The disc orbits inside a ring of rollers and creeps back by one lobe per orbit, which gives a robot joint its main reduction of 40:1 against the carrier. Sizes are from the disc's own centre.

- Ring: 40 rollers, 4 mm, on a 104 mm circle; orbit radius 0.9 mm
- Two needle bearings, 26 mm outside, at 27.5 mm to either side, rolling directly in the disc
- Two carrier posts between them: radius 18 to 42 mm from the carrier's axis, 84° wide, corners 5 mm; they must never touch
- A 22.05 mm pinion passes along the carrier's axis at assembly
- Axial space 10 mm
- Emergency stop: 416 N m, 14 kN per needle bearing
- Share of the joint's backlash: at most 0.5 arc-minutes
- Disc is lowered onto the rollers endwise
- 3,000 a year

Forty rollers and one lobe of creep mean 39 lobes. Their flanks are relieved by 0.002 mm, which at a 36 mm lever gives 0.4 arc-minutes; tips and valleys get 0.008 mm.

Since needles roll in the bores, the disc is 100Cr6 at 60 HRC: milled from a forged blank, press quenched, then ground, lobes last and in pairs. That form grinding goes to an outside shop.

The windows are the posts' outline plus 1.3 mm, so 0.4 mm remains at the end of the orbit. The 24.5 mm centre hole clears the pinion by 0.3 mm, even off centre. It leaves only 2.25 mm to the crank bores; that is the weak place and wants a proof test.

At 9.8 mm thick the disc floats by 0.2 mm. Chamfers of 0.3 mm along the lobes lead it in between the rollers.

The model, in CadQuery:

```python
"""Cycloid disc."""

import math
import cadquery as cq

CRANK_R = 27.5
PINS = 40
PIN_D = 4
PIN_CIRCLE = 104
LOBES = PINS - 1
THROW = 0.9  # the cranks' eccentricity
LOBE_RELIEF, TIP_RELIEF = 0.002, 0.008  # where the flanks bear, as set by the pins' grade, and at tips and valleys
BREAK = 0.3  # chamfer on the mouth of a hole
NEEDLE_OD = 26
POST_R0, POST_R1, POST_SPREAD, POST_CORNER = 18, 42, 42, 5
DISC_T, DISC_HOLE = 9.8, 24.5
WINDOW_ROOM = THROW + 0.4


def polar(radius, angle):
    return radius * math.cos(math.radians(angle)), radius * math.sin(math.radians(angle))


CRANKS = [(CRANK_R, 0), (-CRANK_R, 0)]


def lobe_point(angle, stock=0):
    """A point of the cycloid: the inner parallel of the trochoid that a pin's centre draws on the disc. A valley lies at angle 0."""
    shift = (TIP_RELIEF - LOBE_RELIEF) / (1 - math.sqrt(1 - (2 * THROW * PINS / PIN_CIRCLE) ** 2))  # a smaller circle relieves tips more than flanks
    t, radius = math.radians(angle), PIN_CIRCLE / 2 - shift
    x, y = radius * math.cos(t) - THROW * math.cos(PINS * t), radius * math.sin(t) - THROW * math.sin(PINS * t)
    nx, ny = radius * math.cos(t) - THROW * PINS * math.cos(PINS * t), radius * math.sin(t) - THROW * PINS * math.sin(PINS * t)
    inward = (PIN_D / 2 + TIP_RELIEF - shift - stock) / math.hypot(nx, ny)
    return x - inward * nx, y - inward * ny


def lobe_angles(steps):
    """Angles from one valley to the next, closer where the curve turns fast."""
    return [360 / LOBES * (k / steps - 0.75 * math.sin(math.tau * k / steps) / math.tau) for k in range(steps + 1)]


def lobed_outline(z, stock=0):
    """The disc's closed outline at height z, one spline per lobe."""
    return cq.Wire.assembleEdges([
        cq.Edge.makeSpline([cq.Vector(*lobe_point(k * 360 / LOBES + angle, stock), z) for angle in lobe_angles(24)])
        for k in range(LOBES)
    ])


def post_windows(room):
    """The disc's windows round the carrier's two posts, with room on all sides."""
    wedge = (
        cq.Workplane("XY")
        .polyline([(0, 0), polar(2 * POST_R1, 90 - POST_SPREAD), polar(2 * POST_R1, 90 + POST_SPREAD)])
        .close()
        .extrude(DISC_T)
        .translate((0, -room / math.sin(math.radians(POST_SPREAD)), 0))  # moves both flanks out by the room
    )
    return (
        cq.Workplane("XY")
        .circle(POST_R1 + room)
        .circle(POST_R0 - room)
        .extrude(DISC_T)
        .intersect(wedge)
        .edges("|Z")
        .fillet(POST_CORNER + room)
        .mirror("XZ", union=True)
    )


# the chamfers lead the disc in between the pins
blank = cq.Solid.makeLoft(
    [lobed_outline(0, -BREAK), lobed_outline(BREAK), lobed_outline(DISC_T - BREAK), lobed_outline(DISC_T, -BREAK)],
    True,
)

disc = (
    cq.Workplane(obj=blank)
    .cut(post_windows(WINDOW_ROOM))
    .cut(cq.Workplane("XY").circle(DISC_HOLE / 2).extrude(DISC_T))
)

# the needles' outer raceways
disc = (
    disc.cut(cq.Workplane("XY").pushPoints(CRANKS).circle(NEEDLE_OD / 2).extrude(DISC_T))
    .edges("%CIRCLE")
    .filter(lambda e: abs(e.radius() - NEEDLE_OD / 2) < 1e-4)
    .chamfer(BREAK)
)

result = disc
```
